- Job: keep two sliding vise jaws down in their slideway, along one side. Two per vise, 600 a year.
- Datum: top of the slideway's wall, z 0; x along the slideway from the vise's centre, y from its middle.
- Wall: y 17.5 to 31. M8 threads at (±41, 23.3), M6 threads at (±8.5, 22.5), 4 mm dowels at (±24.5, 22) standing 5 mm out.
- Jaws: shoulders at z −0.04, out to y 17.47; necks reach y 12.35 and must pass freely.
- A centre cover 29.3 wide in x and 6.5 thick lies across at z 4.5; the M6 screws clamp it and this part together.
- The user's M6 fixing screws go in from above, two of them beside this part at (±26, 37.5). The wall is cut back there to R6 about (±26, 32.5), which keeps their way clear.
- Lift: about 13 kN under one jaw's outer end, by estimate, in an inside grip. An outside grip lifts the inner ends instead, with less force.
- Wiper strips 2 wide and 11.5 long bear on the necks at x ±46, each backed 2.1 from the neck.
- Room: below z 18, within x ±65. Coolant and chips.

The underside is a bearing face for hard jaws, so I take 16MnCr5, milled from flat bar, case-hardened along the inner edge and ground there.

The inner edge stands at y 12.5. It reaches 5 mm over the slideway and leaves 0.15 mm beside the neck. At 13.5 mm thick, the plate sinks an M8 head by 8.2 mm and keeps 5.3 mm of steel under it. Those screws sit near the outer ends, where the lift is greatest.

A cross slot, 29.5 mm wide, drops to z 4.5 for the centre cover. The cover's M6 screws pass through the remaining steel and hold the plate's middle down.

The dowel holes are 4.1 mm, which leaves room for growth in the quench. The wiper grooves are cut into the inner face and stop 1 mm below the top, so a strip cannot climb out. The tips are rounded R4. Both ends are alike, so one plate, turned round, serves either side.

The part in CadQuery (millimetres):

```python
"""Guide plate."""

import math
import cadquery as cq

CLEAR = 0.3  # between faces that pass without touching
EDGE = 0.3  # chamfer at seams and at the mouths of holes
LEAD_IN = 0.5  # chamfer on outer edges and where pieces go together
ROOT_R = 0.5  # the mill leaves it in the cross slot's inside corners, for the quench
CLEARANCE = {5: 5.5, 6: 6.6, 8: 9, 10: 11}  # ISO 273 medium, which clears the fillet under the head
COUNTERBORE = {5: (9.5, 5.5), 6: (11, 6.5), 8: (13.5, 8.2), 10: (17, 5.5)}  # diameter, depth
REAM_STOCK, REAM_SPARE = 0.2, 0.6  # the drill is so much smaller, and goes so much deeper, than the reamer
COLLAR_D = 110
BLOCK_W = 62
SCALLOP_R, SCALLOP_Y = 6, 32.5  # beside the fixing screws
FIXING_X = 26
PLATE_T = 13.5
GAP_W = 25  # between the plates
TIP_X, TIP_W, TIP_R = 56.5, 1, 4
CORNER_X = math.sqrt(COLLAR_D**2 - BLOCK_W**2) / 2
CROSS_W, CROSS_Z = 29.5, 4.5  # slot for the centre cover
PLATE_M = 8
PLATE_SCREW_X, PLATE_SCREW_Y = 41, 23.3
LID_M = 6
LID_SCREW_X = 8.5
LID_SCREW_Y = 22.5
DOWEL_L = 12
DOWEL_IN = 7
DOWEL_SLIP = 4.1
DOWEL_OUT = DOWEL_L - DOWEL_IN + LEAD_IN  # depth of the hole that slips over it
DOWEL_X, DOWEL_Y = 24.5, 22
NECK_W = GAP_W - CLEAR  # the neck doesn't guide; only the wipers touch it
WIPER_W = 2
WIPER_SEAT = 2.1  # from the groove's floor to the jaw
SIDE_WIPER_X, SIDE_WIPER_L = 46, 11.5

PLATE_SCREWS = [(PLATE_SCREW_X, PLATE_SCREW_Y), (-PLATE_SCREW_X, PLATE_SCREW_Y)]
LID_SCREWS = [(LID_SCREW_X, LID_SCREW_Y), (-LID_SCREW_X, LID_SCREW_Y)]
DOWELS = [(DOWEL_Y, DOWEL_X), (DOWEL_Y, -DOWEL_X)]  # seen from below, on the YX plane


def plate_blank():
    side = [(TIP_X, GAP_W / 2), (TIP_X, GAP_W / 2 + TIP_W), (CORNER_X, BLOCK_W / 2)]
    outline = side + [(-x, y) for x, y in reversed(side)]
    return cq.Workplane("XY").polyline(outline).close().extrude(PLATE_T)


scallops = (
    cq.Workplane("XY")
    .pushPoints([(FIXING_X, SCALLOP_Y), (-FIXING_X, SCALLOP_Y)])
    .circle(SCALLOP_R)
    .extrude(PLATE_T)
)
side = (
    cq.Workplane("XY")
    .box(2 * TIP_X, 2 * BLOCK_W, PLATE_T, centered=(True, True, False))
    .edges("|Y and >Z")
    .fillet(TIP_R)
)
cross_slot = (
    cq.Workplane("XY", origin=(0, 0, CROSS_Z))
    .box(CROSS_W, 2 * BLOCK_W, PLATE_T, centered=(True, True, False))
    .edges("|Y and <Z")
    .fillet(ROOT_R)
)
wiper_grooves = (
    cq.Workplane("XZ", origin=(0, NECK_W / 2, 0))
    .pushPoints([(SIDE_WIPER_X, 0), (-SIDE_WIPER_X, 0)])
    .slot2D(2 * SIDE_WIPER_L + WIPER_W, WIPER_W, 90)
    .extrude(-WIPER_SEAT)
)

plate = (
    plate_blank()
    .cut(scallops)
    .faces("<Z or >Z")
    .edges()
    .chamfer(LEAD_IN)
    .intersect(side)
    .cut(cross_slot)
)
plate = (
    plate.copyWorkplane(cq.Workplane("XY", origin=(0, 0, PLATE_T)))
    .pushPoints(PLATE_SCREWS)
    .cboreHole(CLEARANCE[PLATE_M], *COUNTERBORE[PLATE_M])
    .pushPoints(LID_SCREWS)
    .hole(CLEARANCE[LID_M])
)
plate = (
    plate.copyWorkplane(cq.Workplane("YX"))
    .pushPoints(DOWELS)
    .cskHole(DOWEL_SLIP, DOWEL_SLIP + 2 * EDGE, 90, DOWEL_OUT)
    .pushPoints(DOWELS)
    .hole(round(DOWEL_SLIP - REAM_STOCK, 1), DOWEL_OUT + REAM_SPARE)
)

result = plate.cut(wiper_grooves)
```
